This is the right flank of the faceted cover on a fire robot. It closes the side and the sloping shoulder above it, and is welded to its neighbours.

Datum: x to the rear from the nose, y from the robot's centre line, z up from the cover's lower edge. Outer surface:

- Side, at y = 265: from x = 0 to 1,197. Its top edge is at z = 119 at the nose, 156 at x = 728 and 87 at the tail.
- Shoulder: from the side's top edge, between x = 0 and 728, up to the shoulder strip's edge, which runs from (0, 131, 146) by (596, 182, 166) to (728, 265, 156).

Nose panel, tail panel and shoulder strip meet it at these edges. At the bottom it is screwed to a steel rim whose edge is at y = 261, with M5 threads at x = 230, 610 and 1,131, z = 13. The welded cover will not come out true, so allow for it. Knocks and spray, no working load. 60 a year.

Two flat facets meet along a 729 mm edge. Bending one sheet there, through about 79°, saves the longest weld on this side and keeps the edge straight. So the panel is a single laser-cut blank of 2 mm DC01 with one bend of 2 mm inner radius. At 60 a year a press tool would not pay.

At every welded edge the sheet stops just short of the neighbour, leaving a root gap of 0.1 mm for the weld.

The rim's edge is 2 mm inside the panel's inner face, which leaves room for a shim at each screw. The three screw holes are round, 9 mm wide, with a 15 mm washer under each screw's head; that gives an M5 screw 2 mm every way. Shims and holes together take up what the welding pulls out of true across the robot, along it and in height. Slots 5.5 wide along the robot would leave only 0.25 mm either way in height, too little for a welded cover.

The upper eyes of four shock absorbers lie right under this panel, at x = 337, 522, 707 and 892, only 0.8 mm below z = 0. So the lower edge is cut 2 mm higher from x = 310 to 920; a cover that sits 2 mm low still clears them by 0.8 mm.

The nose panel and the left side panel belong to the same welded cover and are screwed to the same rim, so slots in either would still hold it in height. Their designers are asked for the same 9 mm holes and 15 mm washers, and for the same cut in the left panel's lower edge.

Twelve short slots, 3.5 mm wide, are cut near the tail in the same laser run.

The model, in CadQuery:

```python
"""Right side panel, drawn in the robot's own axes: x = 0 is 550 behind the nose, and z = 0 is 361 below the cover's lower edge."""

from math import atan2, degrees, hypot, tan
import cadquery as cq

SEAM = 0.1  # root gap of welded sheet seams
TUB_TOP = 368
RIM_T = 12
HEM_HOLE = 9  # for M5 screws with 15 mm washers: 2 mm of play every way
EYE_CUT = (-240, 370, 2)  # (from x, to x, height) of the cut in the lower edge, above the shock absorbers' eyes
SKIN_T, SKIN_BEND = 2, 2
NOSE_X, TAIL_X, HULL_HALF, HEM_Z = -550, 647, 265, 361
NOSE_RIDGE, NOSE_CORNER = (NOSE_X, 131, 507), (NOSE_X, HULL_HALF, 480)
PEAK, WAIST, DECK_END = (38, 160, 596), (178, HULL_HALF, 517), (TAIL_X, 92, 522)
VENT_FOOT, VENT_END_X, TAIL_SHOULDER = (46, 182), 165, (TAIL_X, 252, 472)
HEM_SCREW_Z = TUB_TOP + RIM_T / 2
SIDE_SCREWS = (-320, 60, 581)


def facet_plane(points):
    """The plane of a flat facet; its corners run anticlockwise seen from outside."""
    points = [cq.Vector(p) for p in points]
    normal = sum((a.cross(b) for a, b in zip(points, [*points[1:], points[0]])), cq.Vector()).normalized()
    return cq.Plane(points[0], points[1] - points[0], normal)


def on_facet(points, x=None, y=None, z=None):
    """The point of a facet's plane that has the two given coordinates."""
    plane, given = facet_plane(points), [x, y, z]
    k, normal = given.index(None), plane.zDir.toTuple()
    given[k] = (plane.zDir.dot(plane.origin) - sum(n * g for n, g in zip(normal, given) if g is not None)) / normal[k]
    return tuple(given)


def turn(normal, other, along):
    """The angle in radians from one facet to the next over their shared edge, positive where the edge stands out."""
    return atan2(normal.cross(other).dot(along), normal.dot(other))


def setback(angle, bent):
    """How far a sheet stops short of a shared edge, for a bend or a seam."""
    return (SKIN_BEND * bent + SKIN_T * (angle > 0)) * tan(abs(angle) / 2) + (0 if bent else SEAM / 2)


def flat_sheet(points, neighbours):
    """The flat sheet behind a facet. Each edge in turn has its neighbour's normal and whether it is bent, or None if it is free."""
    plane = facet_plane(points)
    corners = [cq.Vector(p) for p in points]
    sheet = cq.Workplane(plane).polyline([plane.toLocalCoords(c).toTuple()[:2] for c in corners]).close().extrude(-SKIN_T)
    for a, b, neighbour in zip(corners, [*corners[1:], corners[0]], neighbours):
        if neighbour is None:
            continue
        other, bent = neighbour
        back = setback(turn(plane.zDir, other, (b - a).normalized()), bent)
        strip = (
            cq.Workplane(cq.Plane(a, b - a, plane.zDir))
            .center((b - a).Length / 2, (back - 0.01) / 2)
            .rect((b - a).Length + 4 * back, back + 0.01)
            .extrude(2 * SKIN_T, both=True)
        )
        sheet = sheet.cut(strip)
    return sheet


# corners of the cover around the panel
vent_foot = on_facet([NOSE_RIDGE, NOSE_CORNER, WAIST], x=VENT_FOOT[0], y=VENT_FOOT[1])
vent, haunch = [WAIST, vent_foot, PEAK], [PEAK, DECK_END, TAIL_SHOULDER]
apart = [on_facet(vent, x=VENT_END_X, y=y)[2] - on_facet(haunch, x=VENT_END_X, y=y)[2] for y in (0, 1)]
vent_end = on_facet(haunch, x=VENT_END_X, y=apart[0] / (apart[0] - apart[1]))
bevel = [TAIL_SHOULDER, WAIST, vent_end]
strip = [PEAK, vent_foot, NOSE_RIDGE]
tail_corner = on_facet(bevel, x=TAIL_X, y=HULL_HALF)
nose_hem, tail_hem = (NOSE_X, HULL_HALF, HEM_Z), (TAIL_X, HULL_HALF, HEM_Z)

wall = [nose_hem, NOSE_CORNER, WAIST, tail_corner, tail_hem]
shoulder = [vent_foot, WAIST, NOSE_CORNER, NOSE_RIDGE]
wall_normal, shoulder_normal = facet_plane(wall).zDir, facet_plane(shoulder).zDir
nose_normal, tail_normal = cq.Vector(-1, 0, 0), cq.Vector(1, 0, 0)

wall_sheet = flat_sheet(
    wall,
    [(nose_normal, False), (shoulder_normal, True), (facet_plane(bevel).zDir, False), (tail_normal, False), None],
)
shoulder_sheet = flat_sheet(
    shoulder,
    [(facet_plane(vent).zDir, False), (wall_normal, True), (nose_normal, False), (facet_plane(strip).zDir, False)],
)

# the bend runs as far as both sheets reach it
corner = cq.Vector(NOSE_CORNER)
along = (cq.Vector(WAIST) - corner).normalized()
angle = turn(wall_normal, shoulder_normal, along)
back = setback(angle, True)
wall_foot = corner + wall_normal.cross(along) * back
shoulder_foot = corner - shoulder_normal.cross(along) * back
spans = []
for sheet, foot in ((wall_sheet, wall_foot), (shoulder_sheet, shoulder_foot)):
    ends = [cq.Vector(v.toTuple()) for v in sheet.vertices().vals()]
    spans.append([(v - corner).dot(along) for v in ends if (v - foot).cross(along).Length < 1e-4])
start, end = max(map(min, spans)), min(map(max, spans))
bend = (
    cq.Workplane(cq.Plane(wall_foot + along * start, along, along.cross(wall_normal)))
    .polyline([(0, 0), (end - start, 0), (end - start, -SKIN_T), (0, -SKIN_T)])
    .close()
    .revolve(degrees(angle), (0, -SKIN_BEND - SKIN_T), (1, -SKIN_BEND - SKIN_T))
)
panel = wall_sheet.union(bend, tol=1e-4).union(shoulder_sheet, tol=1e-4)

outside = cq.Workplane("XZ", origin=(0, HULL_HALF, 0))
holes = outside.pushPoints([(x, HEM_SCREW_Z) for x in SIDE_SCREWS]).circle(HEM_HOLE / 2).extrude(SKIN_T)
eye_cut = cq.Workplane("XY", origin=(sum(EYE_CUT[:2]) / 2, HULL_HALF, HEM_Z)).box(
    EYE_CUT[1] - EYE_CUT[0], 3 * SKIN_T, 2 * EYE_CUT[2]
)
gills = (
    outside.pushPoints([(x + 3.5, z - 1.5) for x in (584, 600, 616) for z in (404, 414, 424, 434)])
    .slot2D(hypot(7, 3) + 3.5, 3.5, degrees(atan2(-3, 7)))
    .extrude(SKIN_T)
)

result = panel.cut(holes).cut(eye_cut).cut(gills)
```
